This yoke carries the two upper bolts of a busbar riser's joint. It is pushed onto the joint's steel sleeve from the front, must stay there by itself, and is then clamped under the bolt heads.

Heights count from two pits in the sleeve's sides, depths forward from its centre plane. The sleeve is 152.6 mm wide, with its front face at 30.3 mm and corners of 5.9 mm radius. The pits are 3.4 mm across, 0.35 mm deep, at 9 mm. Behind them a seam stands 0.8 mm proud of each side and ends at 4.5 mm.

The M6 bolts stand 52 mm to either side and 10 mm up, each pulling 6 kN. A 14 mm washer lies on the yoke. Under it stands a steel spacer, 14 mm outside and 11 mm inside, its top at 30.5 mm; a 10 mm retainer on the thread sits within.

Indoor use, 12,000 a year.

Two jobs set the shape: holding the bolts on the sleeve before they are tight, and passing their force to the spacers afterwards. A stamping in 1.2 mm galvanised steel does both in one piece.

The plate's back lies at 30.5 mm, on the spacers and 0.2 mm clear of the sleeve, so the bolts' force goes into the spacers. Between washer and spacer the sheet sees 6,000 N / 59 mm² = about 100 MPa in compression. The holes are 6.6 mm, which passes an M6 bolt but not its 10 mm retainer, so the bolts stay with the plate.

Two ears, 26 mm high, wrap round the sleeve's corners. Each has a half-sheared peg, 3 mm across and 0.35 mm high, that springs into a pit. The ears stop 5 mm in front of the centre plane, 0.5 mm short of the seam. The main plate is 139 × 54 mm and ends 0.9 mm before the bends begin, so only the ears are bent. Three beads and three round pips stand 1 mm out of the front.

The part in OpenSCAD (millimetres):

```openscad
// Upper clamp plate. Yoke that passes the bolts' force to their spacers; its ears clip round the sleeve. Origin at the plate's mid-height.

$fn = 96;
eps = 0.01;

WIDTH = 146;
DEPTH = 54;
SIDES = [-1, 1];
PLAY = 0.2;
EMBOSS_ANGLE = 45;  // flanks of dimples and ribs in sheet
CASING_T = 0.6;  // gauge of the casing that the sleeve surrounds
CASING_R = 2;  // its inside bend radius
FACE_Y = DEPTH / 2;
CORNER_R = 1.5;
BOLT_X = 52;  // from the joint's middle
BOLT_BACK = 55;
BOLT_HOLE = 6.6;
SEAL_GAP = 2.5;  // from casing to sleeve
SLEEVE_T = 0.8;
SLEEVE_R = CASING_R + CASING_T + SEAL_GAP;
SLEEVE_X = WIDTH / 2 + SEAL_GAP + SLEEVE_T;  // outside
SLEEVE_Y = FACE_Y + SEAL_GAP + SLEEVE_T;
DIMPLE_H = SEAL_GAP + CASING_T;
PLATE_W = 139;
PLATE_H = 54;
PLATE_T = 1.2;
PLATE_R = 4;
PLATE_BACK = 45;
SPACER_H = DIMPLE_H + PLAY;
PLATE_Y = SLEEVE_Y - DIMPLE_H + SPACER_H;
EAR_H = 26;
EAR_Y = -5;
PEG_Y = -9;  // half-sheared pegs that clip the ears to the sleeve
PEG_D = 3;
PEG_H = 0.35;
EMBOSS_H = 1;
PLATE_BEADS = [[-18, -9, 44, 6, 0], [18, -11, 12, 3, 0], [-41, -20, 5, 3, 90]];  // x, z, length, width, angle
PLATE_PIPS = [[-29, 6], [2, 1], [20, 5]];
PIP_D = 4;

// Stands a profile upright, so far toward the front.
module front(level = 0) {
    translate([0, -level, 0]) rotate([90, 0, 0]) children();
}

// A filled area with a straight back edge and rounded front corners.
module outline(half_width, front_y, radius, back_y) {
    hull() {
        for (s = SIDES)
            translate([s * (half_width - radius), radius - front_y]) circle(radius);
        translate([-half_width, back_y - 1]) square([2 * half_width, 1]);
    }
}

// The section of the bent sheet, seen from above.
module bent() {
    inside_r = SLEEVE_R + SLEEVE_T;
    difference() {
        outline(SLEEVE_X + PLATE_T, PLATE_Y + PLATE_T, inside_r + PLATE_T, EAR_Y + eps);
        outline(SLEEVE_X, PLATE_Y, inside_r, EAR_Y + 1);
    }
}

// The strap's side view, with rounded corners at the ears' ends.
module ear_profile() {
    hull() {
        for (s = SIDES)
            translate([EAR_Y - CORNER_R, s * (EAR_H / 2 - CORNER_R)]) circle(CORNER_R);
        translate([-PLATE_Y - PLATE_T - 1, -EAR_H / 2]) square([1, EAR_H]);
    }
}

module strap() {
    intersection() {
        linear_extrude(EAR_H + 2, center = true) bent();
        rotate([90, 0, 90])
            linear_extrude(2 * (SLEEVE_X + PLATE_T + 1), center = true) ear_profile();
    }
}

module emboss_cone(d) {
    root_r = d / 2 + EMBOSS_H;
    translate([0, 0, -eps])
        cylinder(h = EMBOSS_H + eps,
                 r1 = root_r + eps * tan(EMBOSS_ANGLE),
                 r2 = root_r - EMBOSS_H * tan(EMBOSS_ANGLE));
}

module embossing() {
    for (b = PLATE_BEADS)
        translate([b[0], b[1], 0]) rotate(b[4])
            hull()
                for (s = SIDES)
                    translate([s * (b[2] - b[3]) / 2, 0, 0]) emboss_cone(b[3]);
    for (p = PLATE_PIPS)
        translate([p[0], p[1], 0]) emboss_cone(PIP_D);
}

// Pegs that point inward from a level on each side.
module pegs(level) {
    for (s = SIDES)
        translate([s * level, PEG_Y, 0]) rotate([0, -s * 90, 0])
            translate([0, 0, -eps]) cylinder(h = PEG_H + eps, d = PEG_D);
}

module plate() {
    difference() {
        union() {
            strap();
            front(PLATE_Y)
                linear_extrude(PLATE_T)
                    offset(r = PLATE_R) offset(delta = -PLATE_R)
                        square([PLATE_W, PLATE_H], center = true);
            front(PLATE_Y + PLATE_T) embossing();
            pegs(SLEEVE_X);
        }
        front(PLATE_Y) embossing();
        front()
            for (s = SIDES)
                translate([s * BOLT_X, BOLT_BACK - PLATE_BACK, 0])
                    cylinder(h = DEPTH, d = BOLT_HOLE);
        pegs(SLEEVE_X + PLATE_T);
    }
}

plate();
```
